Each arm of a small quadcopter is a lower half with the motor in it and a cap on top. This is the cap: it shuts in the motor and its leads, and helps the arm to bend as one beam. Positions in mm from the pivot axis, arm along +x, z from the ground.

- The lower half ends at z = 19.1; its bar is 4.6 wide. Its motor pod is 7.8 across, with a wire duct 3.1 wide on the inner side that reaches 5.3 from the motor axis.
- Two tongues rise from it to z = 20.05, from x = 5.0 to 9.4, beside a 1.4 channel for two leads.
- Motor: 6.0 across, axis at x = 15.3, top at z = 22.8. A 3.1 propeller hub turns above it from z = 23.5.
- A barb on the pod's outer side, 2.1 wide, has its underside at z = 17.02 and its tip 4.55 from the motor axis.
- Pivot boss 3.0 across; the shoulder's roof is at z = 21.0. A detent leaf hangs from it behind the pivot, about 2.9 from the axis.
- Load on the whole arm: 10 N sideways at the motor.
- It goes on from above without tools or loose pieces.
- 1,200,000 a year.

At 1.2 million a year with no loose pieces allowed, the cap has to snap on by itself. I make it an injection moulding in PA6, which stands the snap.

The latch is a loop 4.0 mm wide with a 2.3 mm window that drops over the barb. Its legs are 0.6 mm thick and free of the pod wall for about 3.6 mm. Passing the barb bends them 0.3 mm. They follow the pod's curve, so their far corner lies 0.51 mm from the neutral axis, and the strain there is 3 x 0.51 x 0.3 / 3.6² = 3.5%. PA6 stands about 4% once when dry, and more when it has taken up moisture. The mould's cavity reaches down through the window, so no slide is needed.

Over the motor, a lip with a 4.8 mm opening holds the 6 mm can, with 0.2 mm to spare above it. The hub turns in a 5.3 mm mouth.

The bar's roof is 0.8 mm thick and ends at z = 20.9, just clear of the shoulder. Keys under it fill the space at both ends of the two tongues, so that the halves cannot slide along each other when the arm bends.

The part in OpenSCAD (millimetres):

```openscad
// Arm cap. The upper half: it closes the bar, shuts the motor in and carries the latch loop.

$fn = 96;
eps = 0.01;

ARM_LENGTH = 15.3;
DRAFT = 1;
BAR_WIDTH = 4.6;
SPLIT_Z = 19.1;
BAR_TOP = 20.9;
ARM_WALL = 0.7;
CAP_ROOF = 0.8;
CORE_END = 9.4;  // where the lower half's tongues end
CHANNEL_WIDTH = 1.4;  // the width of the leads' channel between them
TONGUE_START = 5.0;  // two tongues rise into the cap between its keys, so that the halves bend as one
KEY_LENGTH = 0.8;
EYE_BORE = 3.2;
HUB_D = 4.5;
EYE_RADIUS = 2.7;
BAR_START = 2.7;  // the leads leave the bar here and pass round the hub
POD_D = 7.8;
POD_TOP = 23.7;
POD_MOUTH = 5.3;
MOUTH_STEP = 0.3;
MOUTH_LIP = 0.25;
BAR_ROUND = 0.25;
POD_ROUND = 0.3;
DUCT_WIDTH = 3.1;
DUCT_REACH = 5.3;
DUCT_WALL = 0.65;
DUCT_ROUND = 0.4;
DUCT_DRAFT = 0.6;
LATCH_WIDTH = 4.0;
LATCH_GAP = 0.35;
LATCH_REACH = 4.85;
LATCH_BOTTOM = 16.2;
LATCH_TOP = 22.6;
LATCH_KNEE = 19.6;
LATCH_ROOT = 20.5;  // the legs are free of the pod up to the root: 3.5% strain over the barb
WINDOW_WIDTH = 2.3;
CATCH_Z = 16.9;
POD_BORE = 6.3;
MOTOR_D = 6;
POD_CEILING = POD_TOP - ARM_WALL;

pod = POD_D / 2;
loop = POD_D / 2 + LATCH_GAP;
plate = BAR_TOP - CAP_ROOF;
mouth = POD_MOUTH / 2;

// A drafted profile standing on the x axis, with rounded top corners; bottom and top are half widths.
module crowned(bottom, top, height, radius) {
    intersection() {
        offset(r = radius) offset(delta = -radius)
            polygon([
                [top - 2 * bottom, -height], [2 * bottom - top, -height],
                [top, height], [-top, height],
            ]);
        translate([-bottom - 1, 0]) square([2 * bottom + 2, height + 1]);
    }
}

// A cut from the split up to the underside of the bar's roof, from its plan.
module under_roof() {
    translate([0, 0, SPLIT_Z - eps])
        linear_extrude(height = plate - SPLIT_Z + eps) children();
}

// The wire duct on the pod's inner side, from from_z to to_z.
module duct(inset, from_z, to_z) {
    reach = DUCT_REACH - inset;
    side = DUCT_WIDTH / 2 - inset - DUCT_ROUND;
    height = to_z - from_z;
    hull()
        for (x = [ARM_LENGTH - reach + DUCT_ROUND, ARM_LENGTH - 1 - DUCT_ROUND], y = [-side, side])
            translate([x, y, from_z])
                cylinder(h = height, r1 = DUCT_ROUND, r2 = DUCT_ROUND - height * tan(DUCT_DRAFT));
}

// Half of the hollow bar, from the split to its top; it stops short of the hub where the leads pass.
module bar_half() {
    height = BAR_TOP - SPLIT_Z;
    difference() {
        translate([0, 0, SPLIT_Z]) rotate([90, 0, 90])
            linear_extrude(height = ARM_LENGTH - 2)
                crowned(BAR_WIDTH / 2, BAR_WIDTH / 2 - height * tan(DRAFT), height, BAR_ROUND);
        under_roof() {
            square([2 * (ARM_LENGTH - POD_D / 2 - 0.2), BAR_WIDTH - 2 * ARM_WALL], center = true);
            square([2 * BAR_START, 2 * BAR_WIDTH], center = true);
        }
    }
}

// Plan of two strips in the bar, from the leads' channel out to reach.
module beside_channel(from_x, to_x, reach) {
    for (side = [-1, 1])
        translate([(from_x + to_x) / 2, side * (reach + CHANNEL_WIDTH / 2) / 2])
            square([to_x - from_x, reach - CHANNEL_WIDTH / 2], center = true);
}

// A strip of that width on the pod's outer side, from its (radius, z) outline.
module pod_side(outline, width) {
    intersection() {
        rotate_extrude() polygon(outline);
        translate([0, -width / 2, 0]) cube([10, width, 30]);
    }
}

// The pod's wall is left out behind the two legs of the latch, so that they bend over their whole length.
module latch_relief() {
    difference() {
        pod_side([
            [pod - 1.5, SPLIT_Z - 0.1], [loop, SPLIT_Z - 0.1], [loop, LATCH_KNEE - 0.2],
            [pod - 0.05, LATCH_ROOT], [pod - 1.5, LATCH_ROOT],
        ], LATCH_WIDTH);
        translate([0, -WINDOW_WIDTH / 2, 0]) cube([POD_D, WINDOW_WIDTH, 30]);
    }
}

module latch() {
    difference() {
        pod_side([
            [pod - 0.4, LATCH_TOP + 0.4], [pod - 0.4, SPLIT_Z], [loop, SPLIT_Z], [loop, LATCH_BOTTOM + 0.3],
            [loop + 0.15, LATCH_BOTTOM], [LATCH_REACH - 0.03, LATCH_BOTTOM], [LATCH_REACH, LATCH_KNEE],
        ], LATCH_WIDTH);
        translate([0, -WINDOW_WIDTH / 2, CATCH_Z]) cube([LATCH_REACH + 0.5, WINDOW_WIDTH, 8]);
    }
}

module pod_body() {
    translate([0, 0, SPLIT_Z])
        rotate_extrude()
            intersection() {
                crowned(pod, pod - 0.05, POD_TOP - SPLIT_Z, POD_ROUND);
                square([pod + 1, POD_TOP]);
            }
}

// The motor's bore and the pod's mouth.
module pod_bore() {
    rotate_extrude()
        polygon([
            [0, SPLIT_Z - eps], [POD_BORE / 2 + 0.1, SPLIT_Z - eps], [POD_BORE / 2 + 0.1, SPLIT_Z],
            [POD_BORE / 2, SPLIT_Z + 0.2], [MOTOR_D / 2 + 0.05, POD_CEILING],
            [mouth - MOUTH_LIP, POD_CEILING], [mouth - MOUTH_LIP, POD_TOP - MOUTH_STEP],
            [mouth, POD_TOP - MOUTH_STEP], [mouth + 0.1, POD_TOP],
            [mouth + 0.1, POD_TOP + eps], [0, POD_TOP + eps],
        ]);
}

difference() {
    union() {
        bar_half();
        translate([0, 0, plate]) cylinder(h = CAP_ROOF, r = EYE_RADIUS);
        translate([0, 0, SPLIT_Z]) cylinder(h = BAR_TOP - SPLIT_Z, d = HUB_D);
        // A key at each end of the lower half's tongues
        translate([0, 0, SPLIT_Z])
            linear_extrude(height = plate - SPLIT_Z + eps)
                for (key = [[TONGUE_START - KEY_LENGTH, TONGUE_START], [CORE_END, ARM_LENGTH - MOTOR_D / 2]])
                    beside_channel(key[0], key[1], BAR_WIDTH / 2 - ARM_WALL + 0.1);
        duct(0, SPLIT_Z, POD_TOP);
        translate([ARM_LENGTH, 0, 0]) {
            pod_body();
            latch();
        }
    }
    translate([0, 0, SPLIT_Z - eps]) cylinder(h = BAR_TOP - SPLIT_Z + 2 * eps, d = EYE_BORE);
    translate([ARM_LENGTH, 0, 0]) {
        pod_bore();
        latch_relief();
    }
    duct(DUCT_WALL, SPLIT_Z - eps, POD_CEILING);
    under_roof()
        translate([ARM_LENGTH - DUCT_REACH, 0])
            square([2, DUCT_WIDTH - 2 * ARM_WALL], center = true);
}
```
